Other craft must be able to tell a small survey boat's starboard side in poor light. A single 8 mm LED shines out through the foredeck's side, and this part has to cover it and spread its light into a visible strip.

- The LED ends flush with the deck's outer face, 800 mm from the stern and 226 mm above the boat's lowest point.
- The deck's side leans in by about 25 degrees and curves toward the bow. Just above 234 mm it rounds over into the top.
- The part is bonded to that unpainted plastic face and must seal the LED's hole.
- The light must show green.
- Sun, spray and dark decks in summer: up to 80 °C.
- It must not catch ropes.
- 150 a year.

The lens has to fit a face that leans and curves, and only 150 are needed a year. I print it in green-tinted resin, of a grade that bears sunlight and 80 °C, so the curved back needs no tool.

Its back follows the deck at 0.15 mm, for an even glue line that also seals the LED's hole. Its front follows the same surface 3 mm out, so the lens is 2.85 mm thick. A rope pulled up the deck would catch on a plain edge: the edges run out level from the leaning deck, so the lower one would be a sharp lip of 65°, 3 mm off the deck. So the front is bevelled all round, 2 mm deep and at 45° to the deck, and the glue is run into a fillet against the 1 mm that is left.

Seen from the side it is a slim strip, about 120 mm long and 13 mm high at most, with a slanted forward end and corners of R2. It reaches up to 232 mm, which keeps it below the deck's round shoulder. The LED sits behind it, near the middle.

The lens can't spread a single LED's light into a strip. Light leaves the resin's front only within about 42° of square, so through 3 mm of resin and clear glue the 8 mm LED grows to a spot of 8 + 2 × 3 × tan 42° = 13 mm, and most of the 120 mm stays dark. So I ask the deck's designer for four more such LEDs under the lens, at the same height and 760, 780, 820 and 840 mm from the stern. The lens laps all five holes by at least 1.5 mm, and so seals them too. The five spots make a strip of about 93 mm, and from some 25 m off the 7 mm gaps between them no longer show. Until the deck has these LEDs, only the one spot is lit and the strip is missing.

CAD program (CadQuery, mm):

```python
"""Starboard lens."""

import math
import cadquery as cq

LENGTH, BEAM, SHEER = 1050, 550, 156  # the sheer is the bonded seam
PLAN = [(0, 266), (200, 273), (400, BEAM / 2), (560, 267), (700, 248), (840, 212), (950, 156), (1020, 84), (LENGTH, 0)]  # x, half-breadth over the fender
SHELL_IN = 18
CORNER_R = 12
DECK_LEAN = (25, 44, 46)
DECK = 240
BOND = 0.15  # least glue line of the bonded pieces; the adhesive fills gaps and is run into a fillet
LAMP = [(749, 219), (850, 221), (874, 231), (745, 232)]  # side view of the lens
LAMP_PROUD = 3
LAMP_BEVEL = 2  # its depth, at 45 degrees to the deck


def tan(degrees):
    return math.tan(math.radians(degrees))


def sec(degrees):
    return 1 / math.cos(math.radians(degrees))


plan_curve = cq.Edge.makeSpline([cq.Vector(x, y) for x, y in [*PLAN, *((x, -y) for x, y in reversed(PLAN[:-1]))]])


def drawn_in(u, side, bow):
    """The point at u of the fender's plan, drawn in by so much at the sides and the bow."""
    at, along = plan_curve.positionAt(u), plan_curve.tangentAt(u)
    return at + cq.Vector(along.y, -along.x) * side - cq.Vector(bow - side, 0) * (at.x / LENGTH) ** 12


def insets(leans, height, depth):
    return [SHELL_IN + height * tan(a) + depth * sec(a) for a in leans]


def outline(side, bow, stern, corner, z=0):
    """The plan at a height, cut off at the stern, with round corners there."""
    curve = cq.Edge.makeSpline([drawn_in(k / 48, side, bow) for k in range(49)])

    def centre(u):
        """The centre of a corner that touches the curve at u."""
        along = curve.tangentAt(u, mode="parameter")
        return curve.positionAt(u, mode="parameter") + cq.Vector(along.y, -along.x) * corner

    ends = []
    for end in (0, 1):
        low, high = curve.paramAt(end), curve.paramAt(0.5)
        for _ in range(50):
            middle = (low + high) / 2
            if centre(middle).x < stern + corner:
                low = middle
            else:
                high = middle
        ends.append(low)

    sides = curve.trim(*ends)
    port, starboard = (cq.Vector(stern, centre(u).y) for u in ends)
    ring = cq.Wire.assembleEdges(
        [
            sides,
            cq.Edge.makeTangentArc(sides.endPoint(), sides.tangentAt(1), starboard),
            cq.Edge.makeLine(starboard, port),
            cq.Edge.makeTangentArc(port, cq.Vector(0, 1, 0), sides.startPoint()),
        ]
    )
    return ring.moved(cq.Location(cq.Vector(0, 0, z)))


def topsides(leans, rise, depth):
    """A shell's sides from the sheer up by rise."""
    rings = [outline(*insets(leans, h, depth), CORNER_R - depth, SHEER + h) for h in (-5, rise)]
    return cq.Solid.makeLoft(rings, True)


lamp = cq.Sketch().polygon([*LAMP, LAMP[0]]).vertices().fillet(2)

part = (
    cq.Workplane("XZ")
    .placeSketch(lamp)
    .extrude(BEAM)
    .intersect(cq.Workplane(obj=topsides(DECK_LEAN, DECK + 10 - SHEER, -LAMP_PROUD)))
    .cut(cq.Workplane(obj=topsides(DECK_LEAN, DECK + 10 - SHEER, -BOND)))
)

# The front is bevelled all round, so that no rope catches: in flats, more of them where an edge is long or round.
front = min(sorted(part.faces().vals(), key=lambda f: f.Area())[-2:], key=lambda f: f.Center().y)
rim = front.Edges()
for face in part.faces("%PLANE or %CYLINDER").vals():
    # One side of the lens meets the front in one edge, which may be in pieces.
    pieces = [e for e in face.Edges() if any(e.isSame(r) for r in rim)]
    if not pieces:
        continue
    edge = cq.Wire.assembleEdges(pieces)
    turn = math.degrees(edge.tangentAt(0).getAngle(edge.tangentAt(1)))
    flats = 1 + int(edge.Length() / 20 + turn / 40)
    for k in range(flats):
        at, along = edge.positionAt((k + 0.5) / flats), edge.tangentAt((k + 0.5) / flats)
        up = front.normalAt(at)
        out = up.cross(along)
        if out.dot(at - front.Center()) < 0:
            out = out * -1
        flat = cq.Plane(origin=at - cq.Vector(0, LAMP_BEVEL / up.y, 0), normal=up + out)
        part = part.cut(cq.Workplane(flat).rect(400, 400).extrude(200))

result = part
```
